Inside a robot arm's joint, a motor and a greased strain wave gear sit one behind the other on a 25 mm shaft. This part separates them and carries the shaft's front bearing.

Depths run from the gear's rear face toward the motor.

- Housing: recess 85.03 mm across to a shoulder at 3 mm, then a 68 mm bore.
- The gear's fixed ring, 85 mm across, is clamped against this part by sixteen M4 screws on a 75 mm circle, which pass on into the housing.
- Bearing 6805 (25 × 37 × 7) occupies 5 to 12 mm. It is already pressed on the shaft when this part goes on.
- Shaft seal 25 × 33 × 4 keeps grease from the motor.
- Winding heads begin at 10 mm, outside a 44.8 mm circle; the rotor begins at 13 mm.
- Peak gear torque of 200 N m passes through the clamped faces.

Sixty a year.

Bearing seat, seal seat and housing pilot must share one axis, so the part is turned from aluminium 6061 bar.

A rim 3 mm thick and 84.8 across is clamped between gear and housing. Sixteen M4 screws at about 4 kN each hold 16 × 4,000 × 0.15 × 0.0375 = 360 N m by friction, against 200. Their holes are 4.5 mm.

A 67.95 mm pilot centres the part in the 68 mm bore and ends at 9 mm, 1 mm short of the windings. Only a slim boss, 39.4 mm across, goes on to 12 mm, inside the winding heads.

The bearing pocket is 37.02 mm, a slide fit for bonding. A press fit would push through the balls, because the inner ring is already on the shaft. The 33 mm seal bore is 5 mm deep, which leaves 1 mm between seal and bearing.

CAD program (CadQuery, mm):

```python
"""Large shield. It closes the motor room and holds the seal; it slides over the front bearing, which is bonded in, so that no press goes through the balls.

z runs from the joint's rear face, at the motor's end, toward the gear; the gear's rear face, from which the depths are counted back, lies at z = 60.6.
"""

import cadquery as cq

CLEAR = {2.5: 2.9, 3: 3.4, 4: 4.5, 5: 5.5, 6: 6.6, 8: 9, 10: 11}
PILOT_PLAY = 0.05

BEARING_OUTSIDE, BEARING_WIDTH = 37, 7
BONDED = BEARING_OUTSIDE + 0.02

WALL_Z = 24.6
RIM = 3
SEAL, SEAL_WIDTH = 33, 4
STATOR = 16
MOTOR = 68
GEAR_D, GEAR_SCREWS, GEAR_SCREW, GEAR_PCD = 85, 16, 4, 75

# The heights of the stack above the joint's rear face.
wall_end = WALL_Z + 2 + BEARING_WIDTH
stator_z = wall_end + 1
shield_z = stator_z + STATOR - 2
gear_z = shield_z + BEARING_WIDTH + 1 + SEAL_WIDTH


def half_section(*corners):
    """The section of a turned piece: corners as (diameter, z), or (diameter, z, chamfer)."""
    points, outline = [cq.Vector(c[0] / 2, c[1]) for c in corners], []
    for k, (corner, point) in enumerate(zip(corners, points)):
        beside = (points[k - 1], points[(k + 1) % len(points)])
        outline += [point + (other - point).normalized() * corner[2] for other in beside] if len(corner) > 2 else [point]
    return cq.Workplane("XZ").polyline([(p.x, p.y) for p in outline]).close()


pilot, rim = MOTOR - PILOT_PLAY, GEAR_D - 0.2
boss, web = BEARING_OUTSIDE + 2.4, shield_z + 3
shield = (
    half_section((BONDED, shield_z, 0.3), (boss, shield_z, 0.2), (boss, web), (pilot, web, 0.5), (pilot, gear_z - RIM), (rim, gear_z - RIM, 0.3),
                 (rim, gear_z, 0.2), (SEAL, gear_z, 0.3), (SEAL, shield_z + BEARING_WIDTH), (BONDED, shield_z + BEARING_WIDTH))
    .revolve(360, (0, 0, 0), (0, 1, 0))
    .faces(">Z").workplane(origin=(0, 0, gear_z))
    .polarArray(GEAR_PCD / 2, 0, 360, GEAR_SCREWS)
    .hole(CLEAR[GEAR_SCREW], RIM)
)

result = shield
```
